Holds the rear of a small gearmotor down in its saddle, draws off its heat, and carries one half of a circuit board.

- Datum: motor axis x, middle of the saddle; z points away from the saddle.
- Motor: 16 mm, in a soft thermal sleeve of 0.5 mm wall that should be squeezed by a fifth. Its front is screwed down elsewhere, so it needs no grip against torque here.
- Saddle: seat on z = 0, 11 mm along x and 27 mm across, with M2 threads at x = 2.5, y = ±10.6.
- Board: 1.6 mm thick, back face at z = 11, 2.2 mm holes at x = -2.5, y = ±10.6. It may touch metal only within 2.5 mm of each hole's centre.
- Nothing may stand between clamp and board elsewhere.
- Indoors, inside a sealed body. 20 a year.

Heat has to leave the motor through this part, so it is metal: 6061-T6, milled from a small block.

It matches the saddle's 11 × 27 mm seat and closes it to a ring of 16.8 mm bore. The sleeved motor measures 17 mm, so the sleeve is squeezed from 0.5 to 0.4 mm all round. That gives good contact for heat and lets the motor find its own line from its front mounting.

The block is 9.8 mm high, which leaves 1.4 mm over the bore. The two clamp screws sit in counterbores with 4 mm of metal under their heads, so the heads stay well below the board.

Two posts, 4.8 mm across and 1.2 mm high, bring the board to z = 11 and touch it only round its holes. They are offset 5 mm along the axis from the clamp screws, so both pairs fit in the 11 mm width. Their M2 holes are 4.8 mm deep.

The part in CadQuery (millimetres):

```python
"""Motor clamp. It seats on the saddle and closes it to a ring. The motor's axis is x; the drive board stands on the two posts."""

import cadquery as cq

M2_CLEAR = 2.2
M2_BORE = 4.2
POST_HOLE_DEPTH = 4.8
SADDLE_W = 11
SADDLE_HALF = 13.5
SADDLE_BORE = 16.8
CLAMP_T, CLAMP_EAR = 9.8, 4
CLAMP_SCREW_X, CLAMP_SCREW_Z = 2.5, 10.6
CLAMP_POST_D, CLAMP_POST_H = 4.8, 1.2  # the drive board touches metal only here, on bare laminate

screws = [(CLAMP_SCREW_X, -CLAMP_SCREW_Z), (CLAMP_SCREW_X, CLAMP_SCREW_Z)]
posts = [(-CLAMP_SCREW_X, -CLAMP_SCREW_Z), (-CLAMP_SCREW_X, CLAMP_SCREW_Z)]

bore = cq.Workplane("YZ").circle(SADDLE_BORE / 2).extrude(SADDLE_W, both=True)

clamp = (
    cq.Workplane("XY")
    .box(SADDLE_W, 2 * SADDLE_HALF, CLAMP_T, centered=(True, True, False))
    .cut(bore)
    .faces(">Z")
    .workplane()
    .pushPoints(screws)
    .cboreHole(M2_CLEAR, M2_BORE, CLAMP_T - CLAMP_EAR)
    .faces(">Z")
    .workplane()
    .pushPoints(posts)
    .circle(CLAMP_POST_D / 2)
    .extrude(CLAMP_POST_H)
    .faces(">Z")
    .workplane()
    .pushPoints(posts)
    .hole(2, POST_HOLE_DEPTH)  # M2
)

result = clamp
```
